The outer side of a robot's left thigh is open and needs closing. Knocks from gloves and shins are the only load.

Datum: top centre of the thigh; x forward, y outward, z up. The metal half's rim lies in the plane y 0. It runs from x -60 to 57 at z -1, from -64 to 59 at z -26, from -66 to 52 at z -61, from -62 to 28 at z -131, from -67 to 13 at z -180, and ends in a 54 mm radius round the knee axis at x -58, z -233.
- At the top a mounting ring of radius 46.5 stands out past the rim. The hip's drive hangs from it, 88 across and down to z -62, with plugs and cables below.
- The knee drive, 88 across, reaches y 30, with plugs on its end. They must be reachable with the cover on. A metal collar of radius 51 round the drive rises to y 12.
- A separate flat lid closes that access at y 45. It has three 2.2 mm tapping screws on a 54 circle, one of them 21 ahead of and 17 above the axis.
- 3.5 mm tapping screws arrive from the inner side, through metal that ends at y 12, at (x, z) = (-50, -86), (29, -86), (-48, -153), (6, -153).
- The hip turns above z 0, and the shin swings round the knee axis at a radius of 55.5.

Stay within y 65. 400 a year.

Knocks and a rounded shape call for a tough moulding: PC-ABS, injection moulded, with 2 mm walls. Everything draws along y, so the sides have draft and there are no undercuts.

At the top the cover swells to about y 56, which clears the mounting ring. Round the knee it becomes a round boss of radius 54 that ends flat at y 45, with its edge rounded by 14 mm so that a glove slides off. Inside, that leaves 13 mm over the end of the drive for the plugs. A 42 mm opening in the flat lets fingers reach them, and the lid's three screws bite into small bosses round it.

Four cored posts reach inward to y 12 and meet the metal half's wells. The tapping screws cut their own thread there, so the outer face shows none of them.

The part in build123d (millimetres):

```python
"""Left thigh cover."""

import math
from bisect import bisect
from collections import namedtuple
from dataclasses import dataclass
from functools import cache
from itertools import accumulate
from build123d import *

HIP_TILT = 10  # of the roll and yaw axes
KNEE_BACK, KNEE_DOWN = 58, 233  # from the hip yaw output
KNEE_FACE, KNEE_R, KNEE_OUT = 32, 54, 45  # output face, round boss and its outer face
ELBOW_AHEAD, ELBOW_DOWN = 16, 131  # from the shoulder yaw output
ELBOW_FACE, ELBOW_R, ELBOW_OUT = 28, 35, 41


@dataclass(frozen=True)
class Drive:
    """A drive module. Its output face is z = 0, and depths count backward from there."""
    name: str
    od: float
    plate: float  # thickness of the links' plates on its output and its mount
    boss: float  # pilot of the mount
    mount: tuple  # thread, circle, count, screw length
    dowel: tuple  # diameter and length of the pins that lead the ring gear's reaction into the link
    dowel_angles: tuple  # on the mount's circle; uneven, so that a module goes in one way only
    flange: float
    pilot: float
    output: tuple  # thread, circle, count, screw length
    pin: tuple  # diameter and circle of the five that carry the torque
    roller: tuple  # sealed crossed roller bearing: bore, outside, width, rollers' circle, roller
    lip: float  # depth of the shoulders in front of it
    press: float  # interference of its outer ring, which lasts to 70 C
    ring: tuple  # gear set: outside, pitch circle of the ring, length, flange
    shim: tuple  # DIN 988 ring, through which the ring gear clamps the roller bearing
    stator: tuple  # outside, bore, stack, end winding, bare rim
    rotor_bore: float
    ball: tuple  # rotor bearing: bore, outside, width
    sleeve: float
    wall: float
    nose_screw: float
    rear: tuple  # thread, circle, screw length
    socket: tuple  # x of the two supply sockets' mouths, and their y to each side
    port: tuple  # likewise of the two data sockets
    tie: float  # x of the cable tie on the board
    bridge: tuple  # the transistors' patch: from and to in x, and y to each side

    seat = property(lambda d: RUN + d.plate)
    web = property(lambda d: d.plate + WEB)
    roller_end = property(lambda d: d.lip + d.roller[2])
    ring_start = property(lambda d: d.roller_end + SHIM)
    nose_end = property(lambda d: d.ring_start + 1)
    housing_start = property(lambda d: d.nose_end + d.ring[3])
    gear_end = property(lambda d: d.ring_start + d.ring[2])
    stack_start = property(lambda d: d.gear_end + d.wall + COIL_GAP + d.stator[3])
    stack_end = property(lambda d: d.stack_start + d.stator[2])
    housing_end = property(lambda d: d.stack_end + d.stator[3] + COIL_GAP + d.wall)
    board = property(lambda d: d.housing_end + RIM)
    board_top = property(lambda d: d.board + PCB)
    stub = property(lambda d: d.ball[0] - 1)  # the rotor shaft's end in the sun
    flats = property(lambda d: d.stub - 1)  # across the two that drive it
    lead_circle = property(lambda d: (d.stator[0] + d.stator[1]) / 2)


RUN = 1  # gap between two links
WEB = 3  # a flat plate that carries a whole limb is this much thicker than a ribbed one
SHIM, COIL_GAP, RIM, PCB = 1, 0.5, 3, 1.6
LARGE = Drive("Large", od=88, plate=5, boss=70, mount=(4, 80, 6, 25), dowel=(4, 16), dowel_angles=(-55, 55, 180), flange=48, pilot=15, output=(5, 29, 6, 16), pin=(4, 33),
              roller=(40, 65, 10, 52, 3.8), lip=2.5, press=0.04, ring=(72, 63, 13, 2), shim=(56, 72), stator=(75, 54, 20, 3, 2), rotor_bore=44, ball=(15, 24, 5),
              sleeve=10, wall=2, nose_screw=12, rear=(3, 81.5, 10), socket=(4, 21), port=(15.5, 11), tie=21,
              bridge=(-28, -21, 18))
SMALL = Drive("Small", od=60, plate=4, boss=45, mount=(3, 53, 4, 20), dowel=(3, 12), dowel_angles=(-80, 80), flange=31, pilot=11, output=(3, 19, 6, 12), pin=(2.5, 21),
              roller=(25, 41, 8, 32.7, 3), lip=2, press=0.03, ring=(46, 40, 11, 1.5), shim=(36, 45), stator=(50, 35, 20, 2.5, 1.6), rotor_bore=27, ball=(12, 21, 5),
              sleeve=8, wall=1.5, nose_screw=10, rear=(2.5, 55, 10), socket=(4.5, 17), port=(15, 8.3), tie=19,
              bridge=(-18.2, -14.2, 12))
Skin = namedtuple("Skin", "at rows start end", defaults=(None, None))
LIMB = Plane((0, 0, 0), (0, 0, -1), (0, -1, 0))  # down, forward, inward
THIGH = Skin(LIMB, ((RUN, -60, 57, 51, 52, 2.4), (26, -64, 59, 53, 56, 2.3), (61, -66, 52, 53, 55, 2.3), (91, -64, 41, 50, 52, 2.4), (131, -62, 28, 39, 47, 2.6),
                    (161, -63, 18, 30, 43, 2.8), (196, -72, 8, 28, 40, 3), (261, -82, -12, 26, 34, 3)), end=(34, 2))
UPPER_ARM = Skin(LIMB, ((RUN, -39.5, 39.5, 35, 35.5, 2.7), (22, -39, 37, 36, 38, 2.6), (52, -38, 35, 36, 38, 2.6), (68, -38, 32, 35, 38, 2.7), (85, -38, 28, 31, 38, 2.8),
                        (101, -36.5, 27, 26, 38, 3), (160, -31, 26, 25, 36.5, 3)), end=(34, 3))
WALL = 2
LEG_WALL = 2.5
THIGH_WALL = 4
DRAFT, PIN_DRAFT = 1.5, 0.6
STOCK = 0.6  # on cast faces that are machined
THREADS = {2.5: (0.45, 2.9, 4.5, 2), 3: (0.5, 3.4, 5.5, 2.5), 4: (0.7, 4.5, 7, 3), 5: (0.8, 5.5, 8.5, 4), 6: (1, 6.6, 10, 5)}
SUNK_HEAD = 2.24  # ISO 10642, in diameters
X, Y, Z = Vector(1, 0, 0), Vector(0, 1, 0), Vector(0, 0, 1)
THIGH_SCREWS = ((86, -50), (86, 29), (153, -48), (153, 6))  # along and across the skin; they go in from the inner side
UPPER_ARM_SCREWS = ((76, -27), (76, 19), (123, -24))  # likewise
THIGH_RIBS = (((-70, -86), (50, -86)), ((-50, -86), (6, -153)), ((29, -86), (-24, -153)), ((-70, -153), (30, -153)), ((-48, -153), (4, -207)))  # of the metal half: they brace its open shell against twist
UPPER_ARM_RIBS = (((-45, -76), (40, -76)), ((-27, -76), (4, -112)), ((-45, -123), (-10, -123)))  # likewise
KNEE_CAP = (32, 16, 34, 41)  # radius, radius of its point, how far that lies, its turn from the thigh
ARM_VENT = ((3, 0, -85), 26, 4)  # over the elbow cap: place, length and width


def facing(point, normal, x_dir=None):
    """A place whose z points along the normal."""
    normal = Vector(normal)
    return Plane(point, x_dir or (Y if abs(normal.X) > 0.9 else X), normal).location


def polar(r, angle):
    return r * math.cos(math.radians(angle)), r * math.sin(math.radians(angle))


def circle_of(diameter, count, z=0, start=None):
    """Places on a bolt circle, symmetric about x."""
    return [Pos(*polar(diameter / 2, (180 / count if start is None else start) + k * 360 / count), z) for k in range(count)]


FLIP = Rot(180, 0, 0)


def rod(at, d, z0, z1, draft=0):
    """A round bar along the z of a place; with draft it widens from z0."""
    start = Plane(at * Pos(0, 0, z0))
    if draft:
        return Solid.make_cone(d / 2, d / 2 + (z1 - z0) * math.tan(math.radians(draft)), z1 - z0, start)
    return Solid.make_cylinder(d / 2, z1 - z0, start)


def slab(at, outline, z0, z1, draft=0):
    """A flat outline drawn along the z of a place; with draft it narrows from z0."""
    with BuildPart() as piece:
        with BuildSketch(Plane(at * Pos(0, 0, z0))):
            add(outline)
        extrude(amount=z1 - z0, taper=draft)
    return piece.part


def oblong(length, width, radius):
    with BuildSketch() as outline:
        RectangleRounded(length, width, radius)
    return outline.sketch


def broken(corners):
    """A profile of (r, z) corners; a third number chamfers that corner."""
    out = []
    for before, here, after in zip(corners[-1:] + corners, corners, corners[1:] + corners[:1]):
        toward = lambda p: tuple(round(h + (q - h) * here[2] / math.dist(p[:2], here[:2]), 3) for h, q in zip(here[:2], p[:2]))
        out += [toward(before), toward(after)] if len(here) > 2 else [here]
    return out


def arch(row, side, rake):
    """Half a section of a skin; rake gives the skin's ends their draft."""
    x, y0, y1, high, n0, n1, floor, slope = row
    y, half, high = (y0 + y1) / 2, (y1 - y0) / 2, high - floor
    lean, fine = min(slope * high, 0.6 * half), []
    for k in range(401):
        c, power = math.cos(k * math.pi / 400), 2 / (n1 if k < 200 else n0)
        rise = math.sin(k * math.pi / 400) ** power if 0 < k < 400 else 0
        fine.append((x + rake * (floor + high * rise), y + (half - lean * rise) * math.copysign(abs(c) ** power, c), side * (floor + high * rise)))
    run = [0, *accumulate(map(math.dist, fine, fine[1:]))]
    spots = [(bisect(run, s := run[-1] * k / 12) - 1, s) for k in range(1, 12)]
    between = [[a + (b - a) * (s - run[i]) / (run[i + 1] - run[i]) for a, b in zip(fine[i], fine[i + 1])] for i, s in spots]
    ways = [Vector(way * rake * high, -lean, way * side * high).normalized() * (run[-1] / 12) for way in (1, -1)]
    return Edge.make_spline([Vector(*p) for p in (fine[0], *between, fine[-1])], ways, parameters=list(range(13)), scale=False)


def rounded(row, depth, fullness):
    """Rows that close an end over that depth."""
    x, y0, y1, high, *n = row
    y, out = (y0 + y1) / 2, []
    for f in (0.12, 0.2, 0.3, 0.4, 0.5, 0.6, 0.7, 0.8, 0.87, 0.93, 0.97, 0.99, 1):
        rise = min((1 - (1 - f * f) ** (fullness / 2)) ** (1 / fullness), 1 - 1.3 * (1 - f) ** 4)
        out.append((x + depth * (1 - math.sqrt(1 - f * f)), y + (y0 - y) * f, y + (y1 - y) * f, high * rise, *n))
    return out


def even(rows):
    """Rows at even steps, on curves through the given ones that never overshoot them."""
    steps = [math.hypot(b[0] - a[0], max(abs(v - u) for u, v in zip(a[1:4], b[1:4]))) for a, b in zip(rows, rows[1:])]
    rates = [[(v - u) / h for u, v in zip(a, b)] for a, b, h in zip(rows, rows[1:], steps)]
    slopes = [rates[0], *([2 * p * q / (p + q) if p * q > 0 else 0 for p, q in zip(a, b)] for a, b in zip(rates, rates[1:])), rates[-1]]
    out, count = [], min(max(round(sum(steps) / 12), 14), 32)
    for i in range(count):
        s, k = i * sum(steps) / (count - 1), 0
        while k < len(steps) - 1 and s > steps[k]:
            s, k = s - steps[k], k + 1
        t, h = s / steps[k], steps[k]
        out.append([(1 + 2 * t) * (1 - t) ** 2 * a + t * (1 - t) ** 2 * h * p + t * t * (3 - 2 * t) * b + t * t * (t - 1) * h * q
                    for a, b, p, q in zip(rows[k], rows[k + 1], slopes[k], slopes[k + 1])])
    return out


def rate(rows, k, i):
    before, after = rows[max(k - 1, 0)], rows[min(k + 1, len(rows) - 1)]
    return (after[i] - before[i]) / (after[0] - before[0])


def stations(skin, side, wall):
    """The rows of one side, a wall further in, with their ends closed."""
    rows = [(*r[:3], r[3 if side > 0 else 4], *(r[5] if isinstance(r[5], tuple) else (r[5], r[5]))) for r in skin.rows]
    rows = [(r[0], *(r[i] + wall * math.hypot(1, rate(rows, k, i)) * (1 if i == 1 else -1) for i in (1, 2, 3)), *r[4:]) for k, r in enumerate(rows)]
    for way, how in ((1, skin.start), (-1, skin.end)):
        first, *rest = rows[::way]
        first = (first[0] + way * (wall if how else -0.5 * bool(wall)), *first[1:])
        rows = ((rounded(first, way * (how[0] - wall), how[1]) if how else [first]) + rest)[::way]
    return rows


@cache
def half(skin, side, wall=0):
    """The solid under a skin on one side of its parting; with a wall, the room inside, which runs past parting and open ends."""
    rows = even(stations(skin, side, wall))
    slopes = [math.tan(math.radians(DRAFT)) * min(math.hypot(1, max(abs(rate(rows, k, 1)), abs(rate(rows, k, 2)))), 4) for k in range(len(rows))]
    rakes = [math.tan(math.radians(PIN_DRAFT)) * (1 - 2 * k / (len(rows) - 1)) for k in range(len(rows))]
    curves = [arch((*r, -bool(wall), slope), side, rake) for r, slope, rake in zip(rows, slopes, rakes)]
    return Solid.make_loft([skin.at * Wire([curve, Edge.make_line(curve.end_point(), curve.start_point())]) for curve in curves])


def parting(skin, side):
    return skin.at.location * (Pos() if side > 0 else FLIP)


Form = namedtuple("Form", "outside room at cuts", defaults=((),))


def tap_drill(d):
    return round(d - THREADS[d][0], 2)


def cut_profile(cut):
    """Half the section of a round cut, as (r, z)."""
    r, deep = cut.d / 2, -cut.depth
    if cut.kind == "tap":
        core, end = tap_drill(cut.d) / 2, deep - 2 * THREADS[cut.d][0]
        return [(0, 0.2), (r, 0.2), (r, deep), (core, deep), (core, end), (0, end - 0.6 * core)]
    if cut.kind == "sink":
        head, hole = SUNK_HEAD * r, THREADS[cut.d][1] / 2
        return [(0, 0.2), (head + 0.2, 0.2), (hole, hole - head), (hole, deep - 0.2), (0, deep - 0.2)]
    if cut.kind in ("bore", "ream", "seat"):
        deep -= 0.2 * (cut.kind != "seat")
        return [(0, 0.2), (r + 0.5, 0.2), (r, -0.3), (r, deep), (0, deep)]
    top, bottom = {"face": (cut.depth + 0.4, 0), "back": (deep, deep - STOCK - 2), **dict.fromkeys(("pocket", "groove", "plunge"), (0.2, deep))}.get(cut.kind, (0.2, deep - 0.2))
    inner = cut.more / 2 if cut.kind == "groove" else 0
    return [(inner, top), (r, top), (r, bottom), (inner, bottom)]


def machined(blank, cuts):
    with BuildPart() as piece:
        add(blank)
        tools = []
        for cut in cuts:
            if cut.kind in ("window", "gap"):
                tools.append(slab(cut.at, oblong(cut.d, *cut.more), -cut.depth - 0.2 * (cut.kind == "window"), 0.2))
            else:
                section = Wire.make_polygon([(r, 0, z) for r, z in cut_profile(cut)])
                tools.append(cut.at * Solid.revolve(Face(section), 360, Axis.Z))
        if tools:
            add(tools, mode=Mode.SUBTRACT)
    return piece.part


def turned(profile, cuts=()):
    with BuildPart() as piece:
        with BuildSketch(Plane.XZ):
            Polygon(*broken(profile), align=None)
        revolve(axis=Axis.Z)
    return machined(piece.part, cuts)


@cache
def cast(form, *sizes):
    outside, room, _, cuts = form(*sizes)
    with BuildPart() as blank:
        add(outside)
        if room:
            add(room, mode=Mode.SUBTRACT)
    return machined(blank.part, cuts)


def screw_post(at, d=3.5):
    """A cored post of a moulding, for a tapping screw."""
    core = 0.4 * d
    return at * turned([(core, 0), (core + 1.8, 0), (core + 2.7, 90), (core - 0.9, 90)])


def lifted(places, floor=2):
    return [at * Pos(0, 0, floor) for at in places]


def on_parting(skin, side, spots):
    return [skin.at.location * Pos(*spot) * (Pos() if side > 0 else FLIP) for spot in spots]


Limb = namedtuple("Limb", "drive skin ahead down face radius out wall ribs screws tapping rise gate clock cap_screws")
LEG = Limb(LARGE, THIGH, -KNEE_BACK, KNEE_DOWN, KNEE_FACE, KNEE_R, KNEE_OUT, THIGH_WALL, THIGH_RIBS, THIGH_SCREWS, 3.5, 12, 112, 72, 54)
UPPER = Limb(SMALL, UPPER_ARM, ELBOW_AHEAD, ELBOW_DOWN, ELBOW_FACE, ELBOW_R, ELBOW_OUT, LEG_WALL, UPPER_ARM_RIBS, UPPER_ARM_SCREWS, 2.9, 10, 98, 90, 44)


def barrel(at, radius, high, edge, floor=0):
    with BuildPart() as boss:
        add(rod(Pos(), 2 * radius, floor, high, -DRAFT))
        fillet(boss.edges().group_by(Axis.Z)[-1], edge)
    return at * boss.part


def limb_screws(m):
    """Where the casting's wells meet the cover's posts."""
    return lifted(on_parting(m.skin, 1, m.screws), -m.rise)


def cap_place(m):
    x, z = polar(1, -90 - KNEE_CAP[3] - HIP_TILT)
    return facing((m.ahead, m.out, -m.down), Y, (x, 0, z))


@cache
def limb_cover_form(m):
    axis = facing((m.ahead, 0, -m.down), Y, -Z)
    posts = [screw_post(at * FLIP, m.tapping) for at in limb_screws(m)]
    edge = 14 if m is LEG else 8
    with BuildPart() as outside:
        add([half(m.skin, -1), barrel(axis, m.radius, m.out, edge)])
        add([rod(cap_place(m), m.cap_screws - 12, -WALL - 0.5, 1), *(rod(cap_place(m) * at, 1.7, -6, 1) for at in circle_of(m.cap_screws, 3))], mode=Mode.SUBTRACT)
        if m is UPPER:
            add(slab(facing(ARM_VENT[0], Y), oblong(*ARM_VENT[1:], 1.5), 20, 45, -PIN_DRAFT), mode=Mode.SUBTRACT)
    with BuildPart() as room:
        add([half(m.skin, -1, WALL), barrel(axis, m.radius - WALL, m.out - WALL, edge - WALL, -1)])
        add([*posts, *(rod(cap_place(m) * at, 4.6, -5.5, 0, 2) for at in circle_of(m.cap_screws, 3))], mode=Mode.SUBTRACT)
    return Form(outside.part, room.part, parting(m.skin, -1))


m = LEG

result = cast(limb_cover_form, m)
```
